A finger switches a palm-sized drone on and off through this button in its roof, pressing a switch that clicks at 1.6 N after 0.25 mm. Measured from the flat underside of the roof around the opening, the roof's outer face is 1.45 mm up, the opening is 5.3 mm across, a square pocket 6.9 mm wide and 1.3 mm deep surrounds it below, and the top of the switch's 1.5 mm plunger stands 2.5 mm down. The button has to stay in when the craft is turned over, must never hold the switch down through tolerances, and is wanted 100,000 times a year in the colour of the white shell.

The switch has its own spring, so the button only has to pass on the push and stay captive. One ABS moulding does both and matches the shell.

A flange 6.6 mm wide and 1 mm thick sits in the square pocket, too large to leave through the roof and unable to turn. Its top rests 0.3 mm below the roof's underside. That play takes up the tolerances of roof, board and switch, so none of them can keep the switch pressed.

The cap is 5 mm across and ends at 1.4 mm, practically flush with the roof, so it is not pressed by accident in a bag. A 1.6 mm stem reaches down to the plunger. The flange's rear edge stands back 0.4 mm, so the gate's stub there clears the pocket without trimming. A bar 0.15 mm deep in the top marks the button.

The model, in CadQuery:

```python
"""Power button. Its origin lies on the flange's top."""

import math
import cadquery as cq

WALL = 1.2
WINDOW_Z = 38.1
BUTTON_D = 5
BUTTON_TOP = 39.9
BUTTON_FLANGE = 6.6
BUTTON_SEAT_Z = 38.5
BUTTON_PLAY = 0.3  # between flange and roof, so that no tolerance holds the switch down
BUTTON_FLANGE_Z = BUTTON_SEAT_Z - BUTTON_PLAY
BUTTON_GATE_Y = BUTTON_FLANGE / 2 - 0.4  # the flange's rear edge stands back, so that the gate's stub clears the pocket
BAFFLE_T = 2.4
BAFFLE_PLAY = 0.1
SWITCH_H = 1.6
THIN_T = 0.8
STATUS_Z = WINDOW_Z - WALL - BAFFLE_PLAY - BAFFLE_T - THIN_T


def slope(degrees):
    return math.tan(math.radians(degrees))


def block(x0, x1, y0, y1, tip_z, root_z, r=0.0, angle=0.5):
    """A rib or pad of that size at its tip, drafted out toward its root."""
    growth = abs(root_z - tip_z) * slope(angle)
    root = cq.Sketch().rect(x1 - x0 + 2 * growth, y1 - y0 + 2 * growth)
    if r:
        root = root.vertices().fillet(r + growth).reset()
    return (
        cq.Workplane("XY", origin=((x0 + x1) / 2, (y0 + y1) / 2, root_z))
        .placeSketch(root)
        .extrude(tip_z - root_z, taper=angle)
    )


def turned(points):
    """The outline (radius, z) revolved about z."""
    return cq.Workplane("XZ").polyline(points).close().revolve(360, (0, 0, 0), (0, 1, 0))


def post(d, tip_z, root_z, angle=0.7):
    """A boss or core pin of that diameter at its tip."""
    return turned([(0, tip_z), (d / 2, tip_z), (d / 2 + abs(root_z - tip_z) * slope(angle), root_z), (0, root_z)])


top, stem = BUTTON_TOP - BUTTON_FLANGE_Z, STATUS_Z + THIN_T + SWITCH_H - BUTTON_FLANGE_Z
result = (
    block(-BUTTON_FLANGE / 2, BUTTON_FLANGE / 2, -BUTTON_FLANGE / 2, BUTTON_GATE_Y, -1, 0, 0.6, 1)
    .union(post(BUTTON_D, top, 0, 1))
    .faces(">Z")
    .edges()
    .fillet(0.2)
    .union(post(1.6, stem, -0.5, 1))
    .cut(block(-0.2, 0.2, -1.8, 0.6, top - 0.15, top + 0.1, angle=10))  # the bar that a finger finds it by
)
```
